A 17 kg counterweight slides inside a hollow upright. This piece closes the motor end of its drive.

- Datum: lead screw axis and the motor's face; x points to the upright's open side.
- Motor: 22 mm pilot, four M3 on a 28 mm circle.
- Two guide rods, 12 h6, at x ±31; they are fixed here and slip into the far end.
- Limit switch M8 × 1 at x 34, 19 mm sideways.
- The upright's back wall lies at x −77. Two M5 screws come through it, 18 mm to each side and 7.5 mm from the motor's face toward the weight.
- Room in the upright: 66 mm wide, from x −77 to x 51.
- The weight can be driven against stops on both rods with 700 N in all. The screw's own thrust is taken at the far end.
- Yearly need: 150.

The drive is built on the bench and then put into the upright as a unit, so this end must tie motor, rods and wall together. It is a 121 × 58 × 15 mm plate of 6061-T6, laser cut, with its bores and the end edge that stands on the wall made on the mill. That edge sets the direction of the rods: 0.1 mm out of square over its 15 mm would be 4 mm at the far end, 605 mm away. The blank is therefore cut 1 mm long there and milled square to the motor's face. The plate leaves 4 mm on each side in the upright.

The load case is the weight driven onto its stops. 700 N at the middle of the two rods acts 77 mm from the wall: 54 N·m. At the wall the plate sees 54,000 / (58 × 15² / 6) = 25 MPa, against about 275 MPa yield. The two M5 screws lie 7.5 mm from the tipping edge and take 3.6 kN each. That settles the 15 mm; a thinner plate would shorten this lever and load them more.

Both rods are pressed into blind bores of 11.97 mm. The screw threads are tapped into the plate's end edge, 12 mm deep.

The part in CadQuery (millimetres):

```python
"""Motor block."""

import cadquery as cq

REAR_ROWS = [(0, 36, -20), (95, 38, -20), (152, 48, -20), (195, 48, -115), (826, 48, -115), (925, 47, -62), (955, 46, -39), (1030, 45, -28), (1095, 43, -24), (1150, 34, -20)]  # the back keeps one depth along the travel of weight B
FLOOR = 7
BLOCK_T = 15
GUIDE_D = 12
SCREW_B_Z = -31
GUIDE_B = 31
PITCH = {3: 0.5, 4: 0.7, 5: 0.8, 6: 1, 8: 1.25, 10: 1.5, 12: 1.75, 16: 2}
CLEAR = {3: 3.4, 4: 4.5, 5: 5.5, 6: 6.6, 8: 9, 10: 11}


def drill(d, depth, tap=0, thread=0):
    """Drilled holes, with the drill's point; tapped (at the major diameter) or reamed."""
    r = d / 2
    top = [(tap / 2, 0), (tap / 2, -thread), (r, -thread)] if tap else [(r, 0)]
    return (
        cq.Workplane("XZ")
        .polyline([(0, 0), *top, (r, -depth), (0, -depth - 0.6 * r)])
        .close()
        .revolve(360, (0, 0, 0), (0, 1, 0))
    )


BLOCK_SCREWS = [-18, 18]
GUIDES_B = [(-GUIDE_B, 0), (GUIDE_B, 0)]
SENSOR_B = (34, 19)

BLOCK_LOW = REAR_ROWS[3][2] + FLOOR - SCREW_B_Z

# ends of weight B's drive
end = (
    cq.Workplane("XY")
    .center((BLOCK_LOW + 44) / 2, 0)
    .rect(44 - BLOCK_LOW, 58)
    .extrude(BLOCK_T)
    .edges("|Z")
    .fillet(4)
)

top = cq.Workplane("XY", origin=(0, 0, BLOCK_T))
end = end.cut(top.circle(22.1 / 2).extrude(-BLOCK_T))
end = end.cut(top.polarArray(14, 45, 360, 4).circle(CLEAR[3] / 2).extrude(-BLOCK_T))
end = end.cut(top.pushPoints([SENSOR_B]).circle(8 / 2).extrude(-BLOCK_T))

guide = drill(GUIDE_D - 0.03, 10)
for x, y in GUIDES_B:
    end = end.cut(guide.translate((x, y, BLOCK_T)))

screw = drill(5 - PITCH[5], 12 + 2 * PITCH[5], 5, 12).rotate((0, 0, 0), (0, 1, 0), -90)
for y in BLOCK_SCREWS:
    end = end.cut(screw.translate((BLOCK_LOW, y, BLOCK_T / 2)))

result = end
```
